- Closes the mouth of one stator slot in a motor, so that no wire can work its way out towards the rotor.
- 24 slots a motor, 720,000 pieces a year.
- Radii count from the stator's centre. The slot begins at radius 48.6, behind a mouth 2.8 wide.
- A film liner, open towards the mouth, covers the slot's flanks. Between its sides the slot is 6.6 wide at radius 48.6 and 7.7 wide at radius 52.6.
- The core is 140 long and the liner 148, both centred.
- Wires are 0.9 thick and carry up to 400 V against the core.
- Pushed in from the end after winding, then varnished. It sits in the hot winding and takes the wires' vibration.

The wedge must bar the mouth and also leave no bare path from wire to core at the liner's open edges. A flat strip would do only the first.

So it is a channel of 0.35 mm polyester film. Its back is 6.6 mm wide and covers the 2.8 mm mouth with 1.9 mm to spare on each side. Its legs run 4 mm deep inside the liner and follow the slot's flanks, so film overlaps film. The corners are bent to 0.7 mm outside.

It is 148 mm long like the liner and stands 4 mm out at each end of the core, where wire and steel come closest. At 720,000 a year, blanks cut on a steel-rule die and formed warm over a mandrel keep the piece cheap. The film's grade has to be confirmed against the winding's hottest spot.

The part in CadQuery (millimetres):

```python
"""Slot wedge."""

from math import cos, radians, tan
import cadquery as cq

SLOTS = 24
TOOTH = 5.6
SLOT_FROM = 48.6
LINER_T, LINER_L, WEDGE_T, WEDGE_LAP = 0.25, 148, 0.35, 4


def slot_flank(inset, x):
    """Half the width of a slot at x."""
    half = radians(180 / SLOTS)
    return x * tan(half) - (TOOTH / 2 + inset) / cos(half)


def wedge_room(inset):
    """The section within the wedge's outside (0) or inside (WEDGE_T)."""
    back, tips, bend = SLOT_FROM + inset, SLOT_FROM + WEDGE_LAP, 2 * WEDGE_T - inset
    a, b = slot_flank(LINER_T + inset, back), slot_flank(LINER_T + inset, tips)
    return (
        cq.Sketch()
        .polygon([(back, -a), (tips, -b), (tips, b), (back, a), (back, -a)])
        .vertices("<X")
        .fillet(bend)
        .reset()
    )


wedge = cq.Workplane("XY").placeSketch(wedge_room(0)).extrude(LINER_L / 2, both=True)
inside = cq.Workplane("XY").placeSketch(wedge_room(WEDGE_T)).extrude(LINER_L / 2, both=True)

result = wedge.cut(inside)
```
